Two of these in each mould guide the halves together as the press shuts; at 40 moulds a year that makes 80.

From the plate's parting face, going back:
- Seat: 32.00 mm bore to 24 mm deep, its mouth chamfered 0.4 mm at 45°, then a 43 mm room to the plate's rear face at 29.
- Pillar: 24.94 mm, entering from the front, 32 mm inside when shut, 28 of them past its tapered nose, where three grease grooves of 1.5 mm leave 23.5 at full size. Play as fitted: at most 0.05 mm.
- In front of the plate, 5.5 mm are free up to the pillar's shoulder, within 24 mm of the axis.
- Side load: 500 N if one bush carries the moving half's weight.
- The pillar drags the bush backwards on closing and forwards on opening, at 300 mm/s. The bush must stay put.
- Film of high-temperature grease, up to 120 °C.

The bush is pressed in with 0.03 mm of interference: 32.03 in 32.00. Its bore is made 25.00 and closes by most of that, so about 0.04 mm of play remains on the pillar.

A press fit alone shouldn't have to take the drag of every cycle. A 40 mm head, 5 thick, bears on the parting face when the mould shuts. The radius under the head is 0.3 mm, which clears the seat's 0.4 mm chamfer; one of 0.5 mm would catch the chamfer's edge and hold the head about 0.01 mm off. A groove, 30.3 mm across and 1.6 wide, lies just behind the seat for a circlip that holds when it opens. The tail ends 0.5 mm short of the plate's rear face.

The side load is light: 500 / (25 × 23.5) = 0.85 N/mm². Wear decides the steel. 16MnCr5 gets a hard case for sliding and keeps a tough core, which suits a wall of 2.65 mm at the groove. It is turned, case-hardened, then ground inside and out.

The part in CadQuery (millimetres):

```python
"""Guide bush. Z runs forward from its tail; the plate's parting face is at Z = 28.5."""

import cadquery as cq

DIE_T = 81
INTER_T = 29
INTER_W = DIE_T
RING_W = INTER_W + INTER_T
TIGHT = 0.03
EDGE = 0.4
ROOT = 0.3  # clears the 0.4 mm chamfer of the seat, so the head bears on the plate
BUSH_W = RING_W - 28.5
BUSH_D = 32
CIRCLIP_D = 30.3
PILLAR_D = 25

bush = (
    cq.Workplane("XY")
    .circle((BUSH_D + TIGHT) / 2)
    .extrude(RING_W - BUSH_W)
    .faces(">Z")
    .workplane()
    .circle(40 / 2)
    .extrude(33.5 - (RING_W - BUSH_W))
    .faces(">Z")
    .workplane()
    .hole(PILLAR_D)
)

# Square edges are chamfered and roots rounded.
bush = bush.edges(cq.selectors.RadiusNthSelector(1)).edges(">Z").fillet(ROOT)
bush = bush.faces("<Z or >Z").edges().chamfer(EDGE)
bush = bush.edges(cq.selectors.RadiusNthSelector(-1)).edges("<Z").chamfer(EDGE)

groove = (
    cq.Workplane("XY", origin=(0, 0, 2.8))
    .circle(BUSH_D / 2 + 1)
    .circle(CIRCLIP_D / 2)
    .extrude(1.6)
)

result = bush.cut(groove)
```
